A plastic guide pad, 70 mm wide and 140 mm long, is set up against a sliding mast by two M16 set screws. Design what goes between the screws and the pad, so that the screws don't dig in.

From the pad's centre, the set screws press on its long centreline, 35 mm to each side. Two fixed sleeves, 11.9 mm in diameter, pass through at 23 mm to each side across the pad. The mast pushes back with about 3 kN, along a 19 mm wide strip on the long centreline. Everything lies in a pocket 70.1 mm wide and 165 mm long, with 10 mm between its floor and the pad. The part must slide freely there as the screws are turned, with water dripping from the mast. Four are used a year.

Pressed straight into the plastic, each M16 screw would bear on its 12 mm flat point with 1,500 N / 113 mm² = 13.3 MPa, and the pad would creep away from it. A stiff plate spreads this over the whole back of the pad.

I saw it from 316 stainless flat bar, since rust would jam it in its wet pocket. It is as long as the pad, 140 mm, but only 66 mm wide, which leaves about 2 mm each side to slide.

At 8 mm thick it leaves 2 mm of the available depth for the screws to start in. The strip load bends it most over the screws: 21.4 N/mm × 35² / 2 = 13.1 N m, or about 19 MPa. Midway between them the bending falls to nearly nothing, and that is where the two 12 mm sleeve holes lie.

The part in FreeCAD (millimetres):

```python
"""Pad backing."""

import FreeCAD as App
import Part
from FreeCAD import Vector

SLEEVE = {8: (8.4, 12), 10: (10.5, 14)}  # bore and outside of the spacers that carry a screw's load through plastic
PAD = {"size": (70, 140), "loose": 2, "screws": 46, "backing": 8}


def row(pitch, count):
    return [(k - (count - 1) / 2) * pitch for k in range(count)]


def holes(shape, d, points, thick):
    """Holes right through, along z, in the part being built."""
    for x, y in points:
        shape = shape.cut(Part.makeCylinder(d / 2, thick + 2, Vector(x, y, -1)))
    return shape


length = PAD["size"][0] - 2 * PAD["loose"]
width = PAD["size"][1]
thick = PAD["backing"]
d = SLEEVE[8][1]
points = [(x, 0) for x in row(PAD["screws"], 2)]

bar = Part.makeBox(length, width, thick, Vector(-length / 2, -width / 2, 0))
bar = holes(bar, d, points, thick)

result = bar
Part.show(result)
```
